- Fastens the upright sheet housing over a belt-drive motor to the steel base that the motor stands on.
- Housing: aluminium tube, 65 mm square, 2 mm wall, 180 high, about 0.3 kg. It carries nothing.
- Datum: the motor's axis and the base's top face. The housing's wall is 32.5 mm from the axis.
- The base has two M5 threads, 44 mm from the axis on that side and 44 mm apart.
- The motor shifts up to 1.5 mm either way, toward and away from the threads, when its belt is tensioned. The housing must follow.
- A cable leaves the same wall through a 22 mm hole, centred 24 mm up.
- 60 a year; removed with a hex key.

The load is next to nothing, so access and adjustment shape this part. It is a flat tab of 3 mm 6061, cut by laser and welded to the foot of the housing wall. At 3 mm high it stays 10 mm under the cable hole.

The tab is 62 mm wide, just inside the 65 mm wall, and reaches 21 mm out. Its two holes are slots for M5, 5.5 mm wide with 3 mm between end centres. That gives the 1.5 mm each way that the motor needs, so the belt can be tensioned without drilling or bending anything.

The screws sit 11.5 mm from the wall, which leaves room for a 9.5 mm button head at both ends of the slot. Beyond the slots 5 mm of metal remains, and the outer corners are rounded 4 mm for fingers.

CAD program (FreeCAD, mm):

```python
"""Housing foot."""

import FreeCAD as App
import Part
from FreeCAD import Vector


def grid(xs, ys):
    return [(x, y) for x in xs for y in ys]


def pair(v, about=0):
    return (about + v, about - v)


def shifted(points, u, v):
    return [(a + u, b + v) for a, b in points]


CLEAR = {3: 3.4, 4: 4.5, 5: 5.5, 6: 6.6, 8: 9, 10: 11}
MOTOR_X = 255.7
HOUSING_W = 65
HOUSING_SCREWS = grid([MOTOR_X - 44], pair(22))
CAP_T = 3


def slot(x, y, length, width, height):
    """A slot along x, from z = 0 up; length is between the centres of its ends."""
    h, r = length / 2, width / 2
    edges = [
        Part.LineSegment(Vector(x - h, y - r, 0), Vector(x + h, y - r, 0)).toShape(),
        Part.Arc(Vector(x + h, y - r, 0), Vector(x + h + r, y, 0), Vector(x + h, y + r, 0)).toShape(),
        Part.LineSegment(Vector(x + h, y + r, 0), Vector(x - h, y + r, 0)).toShape(),
        Part.Arc(Vector(x - h, y + r, 0), Vector(x - h - r, y, 0), Vector(x - h, y - r, 0)).toShape(),
    ]
    return Part.Face(Part.Wire(edges)).extrude(Vector(0, 0, height))


x = -HOUSING_W / 2
p = Part.makeBox(21, 62, CAP_T, Vector(x - 21, -31, 0))
corners = [e for e in p.Edges if abs(e.Length - CAP_T) < 1e-6 and e.CenterOfMass.x < x - 20]
p = p.makeFillet(4, corners)

# the housing follows the motor when the belt is tensioned
for u, v in shifted(HOUSING_SCREWS, -MOTOR_X, 0):
    p = p.cut(slot(u, v, 3, CLEAR[5], CAP_T))

result = p
Part.show(result)
```
